The touchscreen of a serving robot has a cover glass, 186 × 119 mm with 13 mm corners, that must be held on the flat face of an ABS housing. The housing has a 166 × 101 mm window, through which the display behind the glass passes. Glass and display weigh 260 g together, and the face leans back 41 degrees. Guests press on it and staff wipe it with wet cloths, so no water may get behind the glass. Temperature varies by 20 K either way; ABS grows by about 80 and glass by 9 millionths per kelvin. No fastener may show. The yearly need is 3,000.

Glass and housing grow differently: from the middle to one end, 93 × 71 × 10⁻⁶ × 20 = 0.13 mm. A rigid glue line would strain the glass. Double-sided acrylic foam tape, 0.5 mm thick, takes this up by shearing about a quarter of its thickness.

It is cut as one closed frame, so there is no joint for water to enter. The outside is 185 × 118 mm, 0.5 mm within the glass edge, and so stays out of sight. The opening is 167 × 102 mm, 0.5 mm clear of the window's edge. That leaves bands 9 mm wide at the sides and 8 mm at top and bottom, about 4,660 mm² in all. The screen's 2.6 N weight is nothing to that area.

A steel-rule die cuts it between its liners, which keeps the thin frame in shape until it is laid.

CAD program (build123d, mm):

```python
"""Screen tape."""

from build123d import *

GLASS_W = 186
GLASS_H = 119
GLASS_CORNER = 13
GLASS_TAPE_T, GLASS_TAPE_INSET = 0.5, 0.5  # double-sided acrylic foam tape under the glass, so far inside the edges of glass and window
LCD_W = 165
LCD_H = 100
LCD_WINDOW = (LCD_W + 1, LCD_H + 1)

with BuildPart() as tape:
    with BuildSketch():
        RectangleRounded(GLASS_W - 2 * GLASS_TAPE_INSET, GLASS_H - 2 * GLASS_TAPE_INSET, GLASS_CORNER - GLASS_TAPE_INSET)
        Rectangle(*[size + 2 * GLASS_TAPE_INSET for size in LCD_WINDOW], mode=Mode.SUBTRACT)
    extrude(amount=GLASS_TAPE_T)

result = tape.part
```
